A camera looks out of a humanoid robot's white chest through a keyhole-shaped opening. We need the dark filler for that opening, 30 a year.

Heights are from the lens's centre, depths from the flat back of the rim round the opening, forward positive. The opening is a circle of 56.4 mm about the lens, with a slot 19.4 mm wide that runs down to a round end 118 mm below it. The rim is 2.8 mm wide. The chest's domed skin stands about 15 mm forward at the lens, 19.5 at 45 mm below it, and 5.5 at the top and bottom ends. Your front should continue that dome.

The camera's flat face, 32 mm square, is at -2 mm. Its lens barrel is 22 mm across up to +8 and narrows to a tip at +12.5. It sees very wide, so don't crowd it. The camera is held by your part and weighs 22 g. No fasteners may show.

The front has to continue a domed skin, and at 30 a year I don't want a tool for that, so the inset is printed in PA12 and painted charcoal. Its face is cut from the same dome as the chest, which makes it flush all round. The body follows the keyhole with 0.6 mm of gap.

It goes in from behind. A flange, 2.4 mm wide and 2 mm thick, stops on the back of the rim, sets the depth and gives a surface for glue, so no screw shows.

The lens barrel sits in a 22.8 mm bore. From 7 mm forward the bore opens as a cone, to about 34.5 mm where it meets the skin, so that the wide lens isn't boxed in. The tip stays about 2.5 mm behind the skin, safe from a flat hand. The camera's face lies on the flat back and is glued there.

Both fits are wider than the printer's error. It holds about 0.3 mm, so 0.2 mm round the body or 0.1 mm round the barrel could bind even before paint. With 0.6 mm round the body, inset and opening may both be 0.3 mm out in size, and 0.3 mm a side is left for paint. The bore has 0.4 mm round the barrel, which leaves 0.25 mm a side. So only the glue faces are masked for painting, and nothing is sanded to fit. The inset is centred in its opening by eye, and the barrel in its bore, before the glue sets.

CAD program (build123d, mm):

```python
"""Keyhole inset. Comes through the chest cover from behind; dished round the camera's lens.

Forward is -y and up is +z. The lens's centre is at x = 0, z = 188, and the back of the opening's rim at y = -108.
"""

import math
from bisect import bisect
from itertools import accumulate
from build123d import *

X, Y, Z = Vector(1, 0, 0), Vector(0, 1, 0), Vector(0, 0, 1)
ORIGIN = Vector(0, 0, 0)
FAR = 400  # beyond any piece
LENS_Z, KEYHOLE_D, KEYHOLE_SLOT, KEYHOLE_END, INSET_BACK, LENS_D = 188, 56, 19, 70, -106, 22
FORWARD = Plane(origin=ORIGIN, x_dir=-Y, z_dir=Z)  # rows run to the front: distance, x, x, z, z
CHEST_ROWS = [(47, -98, 98, 31, 256, 3.4, 143), (56, -99, 99, 30, 257, 3.4, 143), (128, -99, 99, 30, 257, 3.2, 143)]
CHEST_END = (62, "dome")


def section(x, y0, y1, z0, z1, n, mid, slope, side, relief=None):
    """The outline across X at x: y0 to y1 wide at height mid, z0 to z1 high. n: 2 an ellipse, 3 full, 6 nearly square; (above, below) if they differ. Both halves lean in from mid by slope, the draft."""
    y, half, edges = (y0 + y1) / 2, (y1 - y0) / 2, []
    for high, power in zip((z1 - mid, z0 - mid), n if isinstance(n, tuple) else (n, n)):
        if abs(high) < 1e-6:
            edges.append(Edge.make_line((x, y1, mid), (x, y0, mid)))
            continue
        lean = min(slope * abs(high), 0.6 * half)
        turns = [k * math.pi / 400 for k in range(401)]
        rise = [abs(math.sin(t)) ** (2 / power) if 0 < k < 400 else 0 for k, t in enumerate(turns)]
        fine = [Vector(x, y + (half - lean * r) * math.copysign(abs(math.cos(t)) ** (2 / power), math.cos(t)), mid + high * r) for t, r in zip(turns, rise)]
        fine, count = ([p + Z * relief(p.X, p.Y) * r ** 2 for p, r in zip(fine, rise)], 24) if relief else (fine, 12)
        run = [0, *accumulate((b - a).length for a, b in zip(fine, fine[1:]))]
        spots = [(bisect(run, s := run[-1] * k / count) - 1, s) for k in range(1, count)]
        points = [fine[0], *(fine[i] + (fine[i + 1] - fine[i]) * ((s - run[i]) / (run[i + 1] - run[i])) for i, s in spots), fine[-1]]
        ways = [Vector(0, -lean, way * high).normalized() * (run[-1] / count) for way in (1, -1)]
        edges.append(Edge.make_spline(points, ways, parameters=list(range(count + 1)), scale=False))
    return Wire([edges[side < 0], Edge.make_line((x, y0, mid), (x, y1, mid))] if side else edges)


def rounded(s, depth, how):
    """Rows that close the end s over depth: a "dome", a barrel about "y" or "z" (which narrows at its tip, for draft), or "flat" with an edge of that radius."""
    x, y0, y1, z0, z1, n, mid = s
    y, out = (y0 + y1) / 2, []
    for f in (0.12, 0.2, 0.3, 0.4, 0.5, 0.6, 0.7, 0.8, 0.87, 0.93, 0.97, 0.99, 1):
        fy, fz = {"dome": (f, f), "y": (1, f), "z": (f, 1 - (1 - f) ** 4 * 1.3), "flat": (1, 1)}[how]
        edge = abs(depth) * (1 - f) * (how == "flat")
        out.append((x + depth * (1 - math.sqrt(1 - f * f)), y + (y0 - y) * fy + edge, y + (y1 - y) * fy - edge, mid + (z0 - mid) * fz + edge, mid + (z1 - mid) * fz - edge, n, mid))
    return out


def even(rows):
    """Rows at even steps, on curves that pass through the given ones and never overshoot them: a loft through uneven sections bulges."""
    flat = [(*r[:5], *(r[5] if isinstance(r[5], tuple) else (r[5], r[5])), r[6]) for r in rows]
    steps = [math.hypot(b[0] - a[0], max(abs(v - u) for u, v in zip(a[1:5], b[1:5]))) for a, b in zip(flat, flat[1:])]
    rates = [[(v - u) / h for u, v in zip(a, b)] for a, b, h in zip(flat, flat[1:], steps)]
    slopes = [rates[0], *([2 * p * q / (p + q) if p * q > 0 else 0 for p, q in zip(a, b)] for a, b in zip(rates, rates[1:])), rates[-1]]
    out, count = [], min(max(round(sum(steps) / 15), 20), 40)
    for i in range(count):
        s, k = i * sum(steps) / (count - 1), 0
        while k < len(steps) - 1 and s > steps[k]:
            s, k = s - steps[k], k + 1
        t, h = s / steps[k], steps[k]
        r = [(1 + 2 * t) * (1 - t) ** 2 * a + t * (1 - t) ** 2 * h * p + t * t * (3 - 2 * t) * b + t * t * (t - 1) * h * q for a, b, p, q in zip(flat[k], flat[k + 1], slopes[k], slopes[k + 1])]
        out.append((*r[:5], (r[5], r[6]), r[7]))
    return out


def laid(rows, wall, start, end, past):
    rows = [(*r[:5], r[5] if len(r) > 5 else 2.5, r[6] if len(r) > 6 else (r[3] + r[4]) / 2) for r in rows]
    if wall:
        slope = lambda k, i: (rows[min(k + 1, len(rows) - 1)][i] - rows[max(k - 1, 0)][i]) / (rows[min(k + 1, len(rows) - 1)][0] - rows[max(k - 1, 0)][0])
        rows = [(r[0], *(r[i] + wall * math.hypot(1, slope(k, i)) * (1 if i % 2 else -1) for i in range(1, 5)), *r[5:]) for k, r in enumerate(rows)]
    for way, how in ((1, start), (-1, end)):
        first, rest = (rows[0], rows[1:]) if way > 0 else (rows[-1], rows[-2::-1])
        first = (first[0] + way * (wall if how else -past * bool(wall)), *first[1:])
        rows = ((rounded(first, way * max(how[0] - wall, 1), how[1]) if how else [first]) + rest)[::way]
    return even(rows)


def body(rows, wall=0.0, start=None, end=None, side=0, past=1.0, draft=1.5, at=Plane.XY, relief=None):
    """A smooth solid along X through rows (x, y0, y1, z0, z1, n, mid); n and mid may be left off; mid = z0 (a flat bottom) is for solid bodies with square or dome ends only.
    start, end: (depth, "dome", "y", "z" or "flat") closes that end inside the first or last x, round or with an edge radius, and the next row lies further in than depth; None cuts it square and leaves it open.
    With wall: the room inside, which runs past an open end. side: 1 or -1 gives only what lies above or below mid; a room then reaches 1 past it, so that a half shell is the one less the other. at: where X, Y and Z lie. relief(x, y) raises the upper face."""
    rows = [(*r[:6], r[6] - side * bool(wall)) for r in laid(rows, wall, start, end, past)]
    near = [(rows[max(k - 1, 0)], rows[min(k + 1, len(rows) - 1)]) for k in range(len(rows))]
    steep = [min(math.hypot(1, max(abs(b[1] - a[1]), abs(b[2] - a[2])) / (b[0] - a[0])), 4) for a, b in near]
    return Solid.make_loft([at * section(*r, math.tan(math.radians(draft)) * s, side, relief) for r, s in zip(rows, steep)])


def contour(*rounds):
    """The face inside a line drawn anticlockwise round circles (u, v, radius); a negative radius is a hollow, none a corner."""
    rounds = [(Vector(c[0], c[1]), c[2] if len(c) > 2 else 0) for c in rounds]
    runs = []
    for (a, ra), (b, rb) in zip(rounds, rounds[1:] + rounds[:1]):
        heading = math.atan2((b - a).Y, (b - a).X) + math.asin((ra - rb) / (b - a).length)
        out = Vector(math.sin(heading), -math.cos(heading))
        runs.append((a + out * ra, b + out * rb))
    edges = []
    for (start, end), (following, _) in zip(runs, runs[1:] + runs[:1]):
        edges.append(Edge.make_line(start, end))
        if (following - end).length > 1e-6:
            edges.append(Edge.make_tangent_arc(end, end - start, following))
    return Face(Wire(edges))


def disc(d, u=0, v=0):
    return Face(Wire.make_circle(d / 2, Plane(origin=(u, v, 0))))


def across(axis, at, face):
    """A face laid square to an axis: its u and v are y and z across "x", x and z across "y", x and y across "z"."""
    return {"x": Plane.YZ.offset(at), "y": Plane.XZ.offset(-at), "z": Plane.XY.offset(at)}[axis] * face


def pad(axis, start, end, face, mode=Mode.ADD):
    extrude(across(axis, start, face), amount=end - start, dir={"x": X, "y": Y, "z": Z}[axis], mode=mode)


def holes(spots, way, profile, at=Plane.XY, mode=Mode.SUBTRACT):
    """A hole of the profile (diameter, depth) at each spot."""
    points = [(0, profile[0][1]), *profile] + ([(0, profile[-1][1])] if profile[-1][0] else [])
    hole = Solid.revolve(Plane.XZ * Face(Wire.make_polygon([(d / 2, z) for d, z in points])), 360, Axis.Z)
    add([at.location * Plane(origin=spot, z_dir=way).location * hole for spot in spots], mode=mode)


def keyhole(grow=0):
    r = KEYHOLE_SLOT / 2
    return (disc(KEYHOLE_D + 2 * grow, 0, LENS_Z) + contour((0, LENS_Z, r + grow), (0, KEYHOLE_END + r, r + grow))).face()


front = -CHEST_ROWS[-1][0]
with BuildPart() as inset:
    add(body(CHEST_ROWS, at=FORWARD, draft=0, end=CHEST_END))
    pad("y", -FAR, INSET_BACK - 1, keyhole(-0.4), Mode.INTERSECT)  # 0.6 inside the opening, for the printer's error and paint
    pad("y", INSET_BACK - 2, INSET_BACK, keyhole(2))
    holes([(0, front, LENS_Z)], Y, [(42, 0), (LENS_D + 0.8, 13), (LENS_D + 0.8, INSET_BACK - front)])

result = inset.part
```
